Please join a backpack's frame to the hip band below it. Heights are above the hip axis, and x runs from the body's midline. The band's flat rear face spans 71 to 109 mm; it takes four 4 mm rivets at x = -14 and 14, heights 80 and 100. The pack's frame is a flat sheet parallel to the band and sits behind your part. It has M4 nuts at x = -14 and 14, heights 246 and 264, with screws from the wearer's side. A back pad begins at 295. The filled pack weighs about 3 kg, with its centre 256 mm above the upper rivets. Reckon with a jolt of three times its weight, fore or aft, while the shoulder straps are slack. It lies behind the wearer's back. Five a year.

Both neighbours are flat and parallel, so a straight flat bar does the job, with no bends. The jolt sets its section: 3 × 3 kg × 9.81 × 0.256 m = 22.6 N m at the upper rivets. A bar 44 wide and 5 thick, less two 4.1 mm holes, has 149 mm³ there, so the stress is 152 MPa. 6061-T6 stands that with a factor of about 1.6. It would yield near 36 N m, so a hard fall on the pack may bend it; it is then replaced.

The width leaves 8 mm from each row of holes to the edge. The length, from 71 to 274 mm, covers the band's full height and ends 10 mm past the top screws, well below the pad. It is cut by laser with its holes, 4.1 mm for rivets and 4.5 for the M4 screws, which gives the frame a little room to line up. Corners are rounded to 3 mm, and it is anodised.

The model, in FreeCAD:

```python
"""Back stay."""

import FreeCAD as App
import Part
from FreeCAD import Vector

CLEAR = {2.5: 2.9, 3: 3.4, 4: 4.5, 5: 5.5}
RIVET_HOLE = 4.1
WAIST_Z = 90
WAIST_WIDTH = 38
BAND_RIVETS = (-10, 10)
STAY, STAY_WIDTH = 5, 44
PACK_Z = 230
STAY_SCREWS = [(x, z) for x in (-14, 14) for z in (16, 34)]


def bar_outline(width, low, high):
    """A bar with rounded corners."""
    r = 3
    x = width / 2 - r
    corners = [(x, high - r, 0), (-x, high - r, 90), (-x, low + r, 180), (x, low + r, 270)]
    arcs = [Part.makeCircle(r, Vector(cx, cy, 0), Vector(0, 0, 1), a, a + 90) for cx, cy, a in corners]
    edges = []
    for arc, following in zip(arcs, arcs[1:] + arcs[:1]):
        edges += [arc, Part.makeLine(arc.Vertexes[-1].Point, following.Vertexes[0].Point)]
    return Part.Face(Part.Wire(edges))


STAY_RIVETS = [(x, WAIST_Z + z) for x in (-14, 14) for z in BAND_RIVETS]

stay = bar_outline(STAY_WIDTH, WAIST_Z - WAIST_WIDTH / 2, PACK_Z + 44).extrude(Vector(0, 0, STAY))
for places, d in ((STAY_RIVETS, RIVET_HOLE), ([(x, PACK_Z + z) for x, z in STAY_SCREWS], CLEAR[4])):
    for x, y in places:
        stay = stay.cut(Part.makeCylinder(d / 2, STAY + 2, Vector(x, y, -1)))

result = stay
Part.show(result)
```
